This seal keeps splashed water and dust (IP54) from passing between a controller's bezel and a painted steel door. Expect oily hands and -20 to 55 °C.

Datum: bezel centre, z = 0 at the bezel's rear edge, panel on the negative side. The edge is a 77 mm square with R6.5 corners and a wall 1.8 mm thick. Metal stops halt the panel's front face at z = -1.6, whatever the screw torque. The stops are 7 mm discs at (±31.5, ±31.5), and the seal must stay clear of them. The door's cutout is 67 mm square.

The fitter handles the unit with the seal already on, so it must stay on the bezel without glue. The whole face may measure up to 90 mm. We use 20,000 a year.

A flat ring cut from sheet would seal but drop off in the fitter's hands. An L-section solves that: a lip rises 1.5 mm round the bezel's edge. It is moulded 76.5 mm square inside and stretches onto 77 mm.

The floor is 1.5 mm thick with a bead 0.7 mm high and 1.3 mm wide, under the bezel's wall. Free height is 2.2 mm and the stops leave 1.6 mm, so the squeeze is 27%. The narrow bead concentrates the pressure, and soft rubber of 40 Shore A keeps the closing force low.

The bore is 72.4 mm, 1.2 mm clear of the stops. Overall size is 78.4 mm as moulded.

NBR stands the oil. The ring is compression moulded, with the parting at the top of the lip, so no flash crosses the bead.

CAD program (FreeCAD, mm):

```python
"""Panel gasket. An L-section ring: the bead under the bezel's wall seals on the panel, the lip grips the bezel's edge."""

import FreeCAD as App
import Part
from FreeCAD import Vector

BEZEL = 77
BEZEL_R = 6.5
GASKET_LIP, GASKET_H = 0.7, 3
GASKET_T, GASKET_BORE, GASKET_GRIP, BEAD_W, BEAD_H = 1.5, 72.4, 0.25, 1.3, 0.7  # 40 Shore A


def rounded_block(size, radius, z, height):
    """A square block centred on the Z axis, with rounded upright edges and its base at z."""
    block = Part.makeBox(size, size, height, Vector(-size / 2, -size / 2, z))
    return block.makeFillet(radius, [e for e in block.Edges if e.BoundBox.ZLength > height / 2])


def fillet_bottom(shape, z, radius):
    """Round all the edges that lie at height z."""
    return shape.makeFillet(radius, [e for e in shape.Edges if abs(e.CenterOfMass.z - z) < 0.001])


gasket = rounded_block(BEZEL + 2 * GASKET_LIP, BEZEL_R + GASKET_LIP, -GASKET_T, GASKET_H)
gasket = fillet_bottom(gasket, -GASKET_T, 0.5)
gasket = gasket.cut(rounded_block(BEZEL - 2 * GASKET_GRIP, BEZEL_R - GASKET_GRIP, 0, GASKET_H))
gasket = gasket.cut(rounded_block(GASKET_BORE, BEZEL_R - (BEZEL - GASKET_BORE) / 2, -GASKET_T, GASKET_T))

bead_z = -GASKET_T - BEAD_H
bead = rounded_block(BEZEL, BEZEL_R, bead_z, BEAD_H)
bead = bead.cut(rounded_block(BEZEL - 2 * BEAD_W, BEZEL_R - BEAD_W, bead_z, BEAD_H))
gasket = gasket.fuse(bead).removeSplitter()
gasket = fillet_bottom(gasket, bead_z, 0.5)

result = gasket
Part.show(result)
```
